Carries the swinging half of a drone's arm and locks against the fixed half. Datum: middle of the joint face, x outward, z up.

- Carbon tube, 35 mm outside, starting at x = 12, with a sleeved cross-hole for an upright 4 mm bolt at x = 22.
- Pivot at (0, -21): two flanged bushes, 10 mm outside, 8 mm long, flanges 1 mm thick, in a fork 22.2 mm high. The fork's ears have 8 mm radius. The arm folds 153 degrees toward -y and then stops against the fork.
- Latch link, 5 mm thick, eye radius 4.2 mm, on an upright 4 mm pin at (12, 27). The latch lever closes over this place with cheeks 15 mm apart.
- A sprung 3 mm plunger in the lever, its tip chamfered 0.8 mm, comes up from below at the link pin and must snap in 2 mm, only when the lever is home. Load may shift it 0.5 mm outward.
- Cables need a liner 24.8 mm across.
- The fixed half bears on the joint face with two pads only, at top and bottom: y from -12 to -1, more than 14 mm above and below the middle.

A landing at 1 m/s bends the joint with 170 N m, and the link then pushes inward with 2.8 kN. At 2 m/s these are 270 N m and 3.5 kN, and nothing may set. Outdoors; 480 a year.

The joint face decides the material. A 2 m/s landing puts 340 MPa on it at the fixed half's pads. 6061-T6 yields at about 275 MPa, 7075-T6 at over 430, so I take 7075-T6.

The link pin asks less. Its lug is 14.6 mm high, to pass between the lever's cheeks, and a 5.4 mm slot for the link splits it. The plunger's seat takes 2.2 mm of the lower side, so the pin has only 2.4 mm of metal there. Half of 3.5 kN on 4 x 2.4 mm is 182 MPa, which suits 7075-T6. I mill the part from solid, so that pivot and latch hole keep their distance.

The plunger's seat is a slot, 3.5 x 4.5 mm along the arm, to allow for the shift. A 30 degree ramp on the lug's edge pushes the plunger back as the lever closes. The ramp is 1.5 mm deep at the edge, and the chamfer on the plunger's tip takes the rest of its 2 mm.

The knuckle is 19.8 mm high, which with two flanges leaves 0.4 mm in the fork. Pockets of 8.5 mm radius clear the fork's ears, and a flat flank is the folded stop. The tube sits in a slit sleeve 71 mm long, closed by two M3 screws.

CAD program (CadQuery, mm):

```python
"""Outer hinge half."""

from math import acos, atan2, cos, degrees, hypot, radians, sin, tan
import cadquery as cq

PIVOT_Y = -21
FOLD_MOST = 153
PRESS = 0.02
RUNNING = 0.05
LEAD_IN = 0.5
TUBE_D = 35
SEAT_D = TUBE_D + RUNNING
SLEEVE_D = 39
FITTED_HOLE = 4.1  # for the cross-bolt, which clocks the tube within 0.6 degrees
DOWEL_D = 4
SPOT_D, SPOT_Z = 9, 18.8
CLEAR = {3: 3.4, 4: 4.5, 5: 5.5}
HINGE_LENGTH = 71
OUTER_COLLAR_LENGTH = 21
TUBE_STOP = 12
CABLE_BORE = 25
CROSS_BOLT_X = 22
HINGE_CORNER = 3.2
KNUCKLE_R, KNUCKLE_H, KNUCKLE_FLANK, FLANK_OUT = 8, 19.8, 10, 6
BUSH_D = 10
EAR_LENGTH, EAR_OUT, EAR_H, EAR_FILLET, EAR_SCREW_OUT = 21, 26.5, 13, 3.5, 22.7
EAR_SCREW_XS, EAR_SPOT_D = (55.5, 66), 6
SLIT_W, SLIT_SAW_D, SLIT_SAW_OUT, SLIT_RUN = 1.5, 50, 39, 22
LINK_PIN = (12, 27)
LUG_R, LUG_H = 5.5, 14.6
LINK_SLOT = 5.4
LINK_SLOT_FLOOR = ((-1, 15.5), (9, 21.5), (30, 21.5))
CATCH_SEAT_D = 3.5
CATCH_SEAT_DEPTH = 2.2
CATCH_RAMP = 1.5
CATCH_RAMP_ANGLE = 30
CATCH_SEAT_RUN = 1  # the seat is a slot along the arm, as the link's thrust stretches the lever and bends the lugs together
LINK_PIN_Z = CATCH_SEAT_DEPTH - LUG_H / 2


def polar(r, angle):
    return r * cos(radians(angle)), r * sin(radians(angle))


def touching(point, centre, r, side):
    """Where a line from point touches the circle; side 1 leaves the circle on its left."""
    dx, dy = point[0] - centre[0], point[1] - centre[1]
    x, y = polar(r, degrees(atan2(dy, dx) + side * acos(r / hypot(dx, dy))))
    return centre[0] + x, centre[1] + y


def hinge_sleeve():
    """What both halves share: the slit sleeve that runs from the end face along x."""
    ear = (
        cq.Workplane("YZ", origin=(HINGE_LENGTH - EAR_LENGTH, 0, 0))
        .circle(SLEEVE_D / 2)
        .extrude(EAR_LENGTH)
        .moveTo(-EAR_OUT / 2, 0)
        .rect(EAR_OUT, EAR_H)
        .extrude(EAR_LENGTH)
        .edges("|X")
        .filter(lambda e: 1 - EAR_OUT < e.Center().y < 0)
        .fillet(EAR_FILLET)
    )
    return cq.Workplane("YZ").circle(SLEEVE_D / 2).extrude(HINGE_LENGTH).union(ear)


def hinge_cuts():
    """Bores, slit, cross-bolt hole and clamp screw holes of a hinge half."""
    bores = (
        cq.Workplane("XY")
        .polyline([
            (-1, 0),
            (-1, CABLE_BORE / 2),
            (TUBE_STOP, CABLE_BORE / 2),
            (TUBE_STOP, SEAT_D / 2),
            (HINGE_LENGTH - LEAD_IN, SEAT_D / 2),
            (HINGE_LENGTH + LEAD_IN, SEAT_D / 2 + 2 * LEAD_IN),
            (HINGE_LENGTH + LEAD_IN, 0),
        ])
        .close()
        .revolve(360, (0, 0, 0), (1, 0, 0))
    )
    slit = (
        cq.Workplane("XY", origin=(HINGE_LENGTH, -SLIT_SAW_OUT, -SLIT_W / 2))
        .slot2D(2 * SLIT_RUN + SLIT_SAW_D, SLIT_SAW_D)
        .extrude(SLIT_W)
    )
    cross_bolt = cq.Workplane("XY", origin=(CROSS_BOLT_X, 0, -25)).circle(FITTED_HOLE / 2).extrude(50)
    cuts = bores.union(slit).union(cross_bolt)
    for z in (SPOT_Z, -SPOT_Z - 5):
        cuts = cuts.union(cq.Workplane("XY", origin=(CROSS_BOLT_X, 0, z)).circle(SPOT_D / 2).extrude(5))
    screws = [(x, -EAR_SCREW_OUT) for x in EAR_SCREW_XS]
    for z, d, length in ((0, CLEAR[3], 10), (-10, 3, 10), (EAR_H / 2, EAR_SPOT_D, 15)):
        cuts = cuts.union(cq.Workplane("XY", origin=(0, 0, z)).pushPoints(screws).circle(d / 2).extrude(length))
    return cuts


r = SLEEVE_D / 2

# its flank is the stop of the folded arm
flank = PIVOT_Y - FLANK_OUT
knuckle = (
    cq.Workplane("XY", origin=(0, 0, -KNUCKLE_H / 2))
    .polyline([(0, -15), (0, flank), (KNUCKLE_FLANK, flank), (OUTER_COLLAR_LENGTH, -r - 1), (OUTER_COLLAR_LENGTH, -15)])
    .close()
    .extrude(KNUCKLE_H)
    .moveTo(0, PIVOT_Y)
    .circle(KNUCKLE_R)
    .extrude(KNUCKLE_H)
    .edges("|Z")
    .filter(lambda e: abs(e.Center().y - flank) < 0.01 and 0.01 < e.Center().x < KNUCKLE_R)
    .fillet(HINGE_CORNER)
)

# room for the fork's ears
room = (
    cq.Workplane("XY", origin=(0, PIVOT_Y, 0))
    .transformed(rotate=(0, 0, FOLD_MOST - 180))
    .circle(KNUCKLE_R + 0.5)
    .extrude(15)
    .moveTo(10, 0)
    .rect(20, 2 * KNUCKLE_R + 1)
    .extrude(15)
)

# lug for the link
front, back = (0, r), (OUTER_COLLAR_LENGTH, r + 1)
lug = (
    cq.Workplane("XY", origin=(0, 0, -LUG_H / 2))
    .moveTo(0, 15)
    .lineTo(OUTER_COLLAR_LENGTH, 15)
    .lineTo(*back)
    .lineTo(*touching(back, LINK_PIN, LUG_R, 1))
    .threePointArc((LINK_PIN[0], LINK_PIN[1] + LUG_R), touching(front, LINK_PIN, LUG_R, -1))
    .lineTo(*front)
    .close()
    .extrude(LUG_H)
)
link_slot = (
    cq.Workplane("XY", origin=(0, 0, -LINK_SLOT / 2))
    .polyline([*LINK_SLOT_FLOOR, (30, 40), (-1, 40)])
    .close()
    .extrude(LINK_SLOT)
)

# bore for the bushes, with lead-ins
bush_bore = (
    cq.Workplane("XZ", origin=(0, PIVOT_Y, 0))
    .polyline([
        (0, -KNUCKLE_H / 2),
        (BUSH_D / 2 + LEAD_IN, -KNUCKLE_H / 2),
        (BUSH_D / 2, LEAD_IN - KNUCKLE_H / 2),
        (BUSH_D / 2, KNUCKLE_H / 2 - LEAD_IN),
        (BUSH_D / 2 + LEAD_IN, KNUCKLE_H / 2),
        (0, KNUCKLE_H / 2),
    ])
    .close()
    .revolve(360, (0, 0, 0), (0, 1, 0))
)

# seat for the catch
catch_seat = (
    cq.Workplane("XY", origin=(LINK_PIN[0] + CATCH_SEAT_RUN / 2, LINK_PIN[1], LINK_PIN_Z))
    .slot2D(CATCH_SEAT_RUN + CATCH_SEAT_D, CATCH_SEAT_D)
    .extrude(-CATCH_SEAT_DEPTH)
)
link_pin_hole = cq.Workplane("XY", origin=(*LINK_PIN, LINK_PIN_Z)).circle((DOWEL_D - PRESS) / 2).extrude(25)

# ramp for the catch
top, run = LINK_PIN[1] + LUG_R, CATCH_RAMP / tan(radians(CATCH_RAMP_ANGLE))
ramp = (
    cq.Workplane("YZ")
    .polyline([(top - run, -LUG_H / 2), (top + run, -LUG_H / 2), (top + run, 2 * CATCH_RAMP - LUG_H / 2)])
    .close()
    .extrude(OUTER_COLLAR_LENGTH)
)

half = (
    hinge_sleeve()
    .union(knuckle)
    .cut(room.translate((0, 0, KNUCKLE_H / 2)))
    .cut(room.translate((0, 0, -KNUCKLE_H / 2 - 15)))
    .union(lug)
    .cut(link_slot)
    .cut(hinge_cuts())
    .cut(bush_bore)
    .cut(catch_seat)
    .cut(link_pin_hole)
    .cut(ramp)
)

result = half
```
